Each end of a palletizing robot's rear link turns on a pin that stands out from one side of an iron lever, and the link pulls on it with up to 67 kN. From the lever's face, a 40 mm socket goes 15 mm deep with an M20 thread 23 mm long below it; outward, the 50 mm wide link begins at 3 mm, holds a seal for a 65 mm shaft from there to 11 mm and two opposed taper roller bearings (50 x 72 x 15 mm) from 14 to 44 mm, and its cap leaves room up to 52 mm. The joint swings in greased bearings in a dusty hall, and 800 pins are needed yearly.

The bearings' middle is 29 mm from the lever's face, so 67 kN tips the pin with 1,940 N m. A pressed spigot 14 mm long can't hold that alone, so an M20 bolt through the pin pulls a 65 mm collar onto the face. At 180 kN the collar stays shut up to about 2,050 N m. The margin is small, so the bolt's torque must be controlled. The 40.04 mm spigot takes the shear.

The collar's outside is also the seal's land. It steps down to 57 mm as the bearings' shoulder, then to a 50.02 mm seat, with a circlip groove at 44 mm to hold both inner rings. The bolt's head disappears in a 33 mm well, and the pin ends at 50.5 mm, clear of the cap.

Where the seat meets the collar it bends at about 85 MPa. Tempered 42CrMo4 bar suits; I turn it and grind spigot, land and seat.

The model, in OpenSCAD:

```openscad
// Link pin.

$fn = 96;

TIGHT = 0.04;
SNUG = 0.01;
CRANK_EYE_Y = [-9, 29];
LINK_Y = 57;
LINK_W = 50;
LINK_BEARING = [50, 72, 15];
LINK_SEAL = [65, 80, 8];
LINK_SEAT = 39;
SOCKET_D = 40;
SOCKET_DEPTH = 15;
PIN_BOLT_L = 65;

// Groove for a DIN 471 ring on a 50 mm shaft
CLIP_50_ROOT = 47;
CLIP_50_SLOT = 2.15;

LINK_GAP = LINK_Y - LINK_W / 2 - CRANK_EYE_Y[1];
COLLAR_L = LINK_GAP + LINK_W - LINK_SEAT;
LINK_PIN_D = LINK_BEARING[0] + 2 * SNUG;
PIN_SPIGOT_D = SOCKET_D + TIGHT;
CONES_END = COLLAR_L + 2 * LINK_BEARING[2];
PIN_END = CONES_END + 6.5;
PIN_WELL = PIN_BOLT_L + 1 + CRANK_EYE_Y[0] - CRANK_EYE_Y[1];

PIN_FOOT = 1 - SOCKET_DEPTH;
SHOULDER_D = 57;
SHOULDER_L = 2;
BOLT_BORE = 21;
WELL_BORE = 33;
LEAD_IN = 0.5;
eps = 0.01;

// A cylinder from z = a to z = b, chamfered by c1 at the bottom and c2 at the top.
module shaft(d, a, b, c1 = 0, c2 = 0) {
    r = d / 2;
    rotate_extrude()
        polygon([[0, a], [r - c1, a], [r, a + c1], [r, b - c2], [r - c2, b], [0, b]]);
}

// A lead-in at the mouth of a bore of diameter d, opening upward at z = 0.
module bore_lead_in(d) {
    translate([0, 0, -LEAD_IN])
        cylinder(h = LEAD_IN + eps, r1 = d / 2, r2 = d / 2 + LEAD_IN + eps);
}

// A groove from z upward, in a shaft of diameter d.
module groove(d, root, z, w) {
    translate([0, 0, z])
        difference() {
            cylinder(h = w, d = d + 1);
            translate([0, 0, -eps]) cylinder(h = w + 2 * eps, d = root);
        }
}

difference() {
    union() {
        shaft(PIN_SPIGOT_D, PIN_FOOT, 1, c1 = LEAD_IN);
        shaft(LINK_SEAL[0], 0, COLLAR_L - SHOULDER_L, c1 = LEAD_IN, c2 = LEAD_IN);
        shaft(SHOULDER_D, 1, COLLAR_L, c2 = LEAD_IN);
        shaft(LINK_PIN_D, 1, PIN_END, c2 = LEAD_IN);
    }

    // bolt hole
    translate([0, 0, PIN_FOOT - 1])
        cylinder(h = PIN_WELL - PIN_FOOT + 2, d = BOLT_BORE);
    translate([0, 0, PIN_FOOT]) mirror([0, 0, 1]) bore_lead_in(BOLT_BORE);
    translate([0, 0, PIN_WELL]) bore_lead_in(BOLT_BORE);

    // well for the bolt head
    translate([0, 0, PIN_WELL])
        cylinder(h = PIN_END - PIN_WELL + 1, d = WELL_BORE);
    translate([0, 0, PIN_END]) bore_lead_in(WELL_BORE);

    groove(LINK_BEARING[0], CLIP_50_ROOT, CONES_END, CLIP_50_SLOT);
}
```
